- Brings the light of a status lamp to the roof of a small robot, where a class can see it.
- Heights are from the table. The lamp is 5 mm across, with its domed top at 65.2 mm.
- The roof's outer face is at 79 mm. A 4.0 mm round hole runs down from it, through a collar that ends at 73 mm. Lamp and hole share one upright axis.
- It goes in from below, before the lamp's board, and must not be pushed out through the roof.
- No load but a finger on its end; dry rooms.
- Yearly need: 20,000.

The lamp ends 13.8 mm below the roof, so a clear rod has to bridge the distance. Polycarbonate is clear and tough enough for a finger's push, and the rod is simple to mould.

It runs from 65.7 to 79 mm, leaving 0.5 mm over the lamp and ending flush with the roof. In the hole it is 3.8 mm across, so 0.1 mm all round is left for glue.

A flange 6.4 mm across and 1.2 mm thick stops against the collar. It sets the height and keeps the pipe from passing out through the roof. Below the flange the rod tapers slightly, so it leaves the mould. The upper end is bevelled to find the hole.

CAD program (OpenSCAD, mm):

```openscad
// Light pipe, upright; z = 0 is at the collar's lower end, 73 mm above the table.

$fn = 96;

GAP = 0.2;  // between mouldings
BONNET_SLOPE = 18.5;
BOOT_SLOPE = 21;
ROOF = [[-16, 73], [45, 79], [98, 79]];  // y and z of each bend
LAMP_Y = 80;
PIPE_D = 4;
PIPE_Z = 65.7;
PIPE_FLANGE_D = 6.4;
PIPE_FLANGE_T = 1.2;
COLLAR_Z = 73;

// Height of the roof's straight runs at y.
function roof_z(y) = min(
    ROOF[0][1] + (y - ROOF[0][0]) * tan(BONNET_SLOPE),
    ROOF[0][1] + (y - ROOF[0][0]) * (ROOF[1][1] - ROOF[0][1]) / (ROOF[1][0] - ROOF[0][0]),
    ROOF[1][1],
    ROOF[2][1] - (y - ROOF[2][0]) * tan(BOOT_SLOPE)
);

top = roof_z(LAMP_Y) - COLLAR_Z;
r = PIPE_D / 2;
under = -PIPE_FLANGE_T;

module pipe() {
    rotate_extrude()
        polygon([
            [0, PIPE_Z - COLLAR_Z],
            [r - 0.15, PIPE_Z - COLLAR_Z],
            [r, under],
            [PIPE_FLANGE_D / 2, under],
            [PIPE_FLANGE_D / 2, 0],
            [r - GAP / 2, 0],
            [r - GAP / 2, top - 0.3],
            [r - 0.4, top],
            [0, top]
        ]);
}

pipe();
```
